- Covers the avionics on a drone's top plate. Origin: the frame's centre on that plate, x toward the tail.
- Inside: a flight controller, 64 by 42 mm, centred at x = -4, top at 26 mm; two inertial units reaching x = -79 and y = ±31, top at 27 mm, on a tray that reaches 3 mm further and 16 mm up; a power module from x = 37 to 71, y = ±25.5, 14 mm high. The first three float on gel and must not be touched.
- Mast feet, 22 mm across, stand at (-128, 0) and (98, ±56.5). The masts' antennas, 64 mm across, overhang the cover some 150 mm above the plate; the masts fold outward, clear of it.
- Screw points for 2.9 mm tapping screws: (13, ±108) and (-87, ±65).
- Three antenna cables, 2.6 mm, leave toward the masts and stay plugged in when the cover comes off.
- Some 10 W of heat; dry weather, dust, propeller wash.
- 60 a year.

At 60 a year a mould for a dome this size won't pay, so it is sintered from PA12, which also allows holes and wells in any direction.

The dome is 204 by 180 mm at its foot and 47 high, with a wall of 1.6 mm at the crown that thins to about 1.2 on the sloping nose. Its nose stops 1 mm short of the front mast's flange. A raised panel along the top and a band along the foot of both flanks and the tail stand 1 mm proud.

Two of the screw points lie outside the dome, so ears 2.5 mm thick reach out to them. The other two are under the sloping nose, where the driver's wells open to the outside. They cut through the skin, so each also leaves a gap 8 mm wide and some 11 high into the cover, which lets in dust as the vents do.

Each cable has a 9 mm hole with a slot down to the rim, and the cover lifts off without unplugging anything. A vent in each front flank lets heat out. It is cut square to the skin, so its rim keeps the wall's full thickness, 1.3 mm there.

The vent's lower edge runs just above the driver's well, and leaves a strip of 2.3 mm or more between them. With that edge 2 mm further down the slope the strip would be only 0.3 mm wide at the outer face and 1.5 at the inner, and would break.

The model, in CadQuery:

```python
"""Cover. The brief's datum, on the top plate, lies at z = 547 (DECK) here."""

import math
import cadquery as cq

PLATE = 2
ROOF = 545
DECK = ROOF + PLATE
PLATE_TAB = (168, 48)
CLEAR_TAPPING = 3.2
BAY_INNER = [(100, -43), (100, 43)]  # screw bosses
COVER_ROWS = [(0, -116, 88, 90), (12, -111, 86, 86), (26, -96, 78, 74), (38, -72, 64, 57), (44.5, -48, 46, 39), (47, -26, 26, 21)]  # height, nose, tail, half width
COVER_WALL, COVER_EAR, COVER_STEP, COVER_SKIRT = 1.6, 2.5, 1, 9
COVER_SPINE = [(-104, 12, 4), (-40, 46, 60), (40, 44, 40), (78, 22, 6)]  # half of the raised panel along the top
COVER_EXITS = [cq.Location((x, y, DECK + 8), (0, 0, 1), way) for x, y, way in ((-110, 21, 205), (77, -38, -10), (77, 38, 10))]  # the masts' cables
COVER_VENT = [(2.5, -15), (2.5, 22), (-5.5, 14), (-5.5, -13.5)]  # down the slope, and along it toward the nose; the lower edge keeps clear of the driver's well
COVER_VENT_AT = cq.Location((-87, 53, DECK + 19), (0, 0, 1), 142) * cq.Location((0, 0, 0), (0, 1, 0), 42)  # square to the skin, so that its rim has the wall's full thickness
COVER_BOSSES = [(60, 1), (120, 1), (240, 0), (300, 0)]  # angle round the frame's centre, and which of the two places in BAY_INNER is turned by it


def turn(point, degrees):
    c, s = math.cos(math.radians(degrees)), math.sin(math.radians(degrees))
    return point[0] * c - point[1] * s, point[0] * s + point[1] * c


def polar(radius, degrees):
    return turn((radius, 0), degrees)


COVER_SCREWS = [turn(BAY_INNER[k], bay) for bay, k in COVER_BOSSES]


def dome(wall):
    sections = []
    for height, nose, tail, half in COVER_ROWS:
        middle, long = (nose + tail) / 2, (tail - nose) / 2
        steep = height / COVER_ROWS[-1][0]
        inset, z = wall * (1 - 0.6 * steep**3), DECK + height - wall * (steep**2 if height else 1)
        full = lambda v: math.copysign(abs(v) ** (2 / 2.4), v)
        points = [cq.Vector(middle + (long - inset) * full(c), (half - inset) * full(s), z) for c, s in (polar(1, 7.5 + 15 * k) for k in range(24))]
        edge = cq.Edge.makeSpline(points, periodic=True, parameters=list(range(25)))
        sections.append(cq.Wire.assembleEdges([edge]))
    return cq.Workplane(obj=cq.Solid.makeLoft(sections))


panel = (
    cq.Workplane("XY", origin=(0, 0, DECK))
    .polyline([(x, y) for x, y, r in COVER_SPINE] + [(x, -y) for x, y, r in COVER_SPINE[::-1]])
    .close()
    .extrude(60)
)
for x, y, r in COVER_SPINE:
    panel = panel.edges("|Z").filter(lambda e: abs(e.Center().x - x) < 0.1).fillet(r)
spine = dome(-COVER_STEP).intersect(panel)

# a band along the foot of both flanks and the tail
skirt_start = COVER_SPINE[0][0] + 8
skirt = dome(-COVER_STEP).intersect(
    cq.Workplane("XY", origin=(skirt_start, 0, DECK)).box(
        PLATE_TAB[0] - skirt_start, 2 * PLATE_TAB[0], COVER_SKIRT, centered=(False, True, False)
    )
)

vent = (
    cq.Workplane("XY", origin=(0, 0, -5))
    .polyline(COVER_VENT)
    .close()
    .extrude(10)
    .edges("|Z")
    .fillet(1)
    .val()
    .moved(COVER_VENT_AT)
)

cable = (
    cq.Workplane("YZ", origin=(-8, 0, 0))
    .circle(9 / 2)
    .extrude(24)
    .union(cq.Workplane("XY", origin=(4, 0, -4.5)).box(24, 5, 9))  # open to the rim, so that the cover lifts off the cables
)

cover = dome(0).union(spine).union(skirt).cut(dome(COVER_WALL))

for x, y in COVER_SCREWS:
    at = cq.Workplane("XY", origin=(x, y, DECK)).transformed(rotate=(0, 0, math.degrees(math.atan2(y, x))))
    inner, outer = (-20, 5.5) if abs(y) > COVER_ROWS[0][3] else (-5.5, 9)
    ear = at.moveTo((inner + outer) / 2, 0).rect(outer - inner, 11).extrude(COVER_EAR).edges("|Z").fillet(3)
    driver = at.workplane(offset=COVER_EAR).moveTo(5, 0).slot2D(18, 8).extrude(40 - COVER_EAR)  # the driver's way, open to the outside
    screw = at.circle(CLEAR_TAPPING / 2).extrude(COVER_EAR)
    cover = cover.union(ear).cut(driver).cut(screw)

for at in COVER_EXITS:
    cover = cover.cut(cable.val().moved(at))

cover = cover.cut(vent).cut(vent.mirror("XZ"))

result = cover
```
